- Job: carry the brand's marking on the black plastic case of a small model aircraft servo.
- Place: a flat recess, 5.8 x 10.2 mm and 0.1 mm deep, with corners of 0.2 mm radius. It lies on a face that slopes by 7 degrees.
- It should not stand above the face round it, where fingers and foam would catch an edge.
- It is put on by hand as the last step, after the servo has passed its test.
- It meets 0 to 50 °C, damp air and oily fingers, and bears no load.
- 50,000 a year.

A label that lies in a recess has no edge to catch, provided it is no thicker than the recess is deep. I use self-adhesive PET film, 0.1 mm in all, which lies flush. PET keeps its size in damp air, where paper would swell and lift.

The outline is 5.6 x 10.0 mm, which leaves 0.1 mm all round for placing by hand. The corners have a radius of 0.6 mm against the recess's 0.2 mm, so they stay clear of its corners when the label goes on slightly turned, and they peel less readily than sharp ones.

The shape is a plain outline in flat film, so a steel-rule die cuts it in one stroke.

The part in build123d (millimetres):

```python
"""Label."""

from build123d import *

LABEL_L = 5.6
LABEL_W = 10.0
LABEL_R = 0.6
LABEL_T = 0.1

with BuildPart() as label:
    with BuildSketch():
        RectangleRounded(LABEL_L, LABEL_W, LABEL_R)
    extrude(amount=LABEL_T)

result = label.part
```
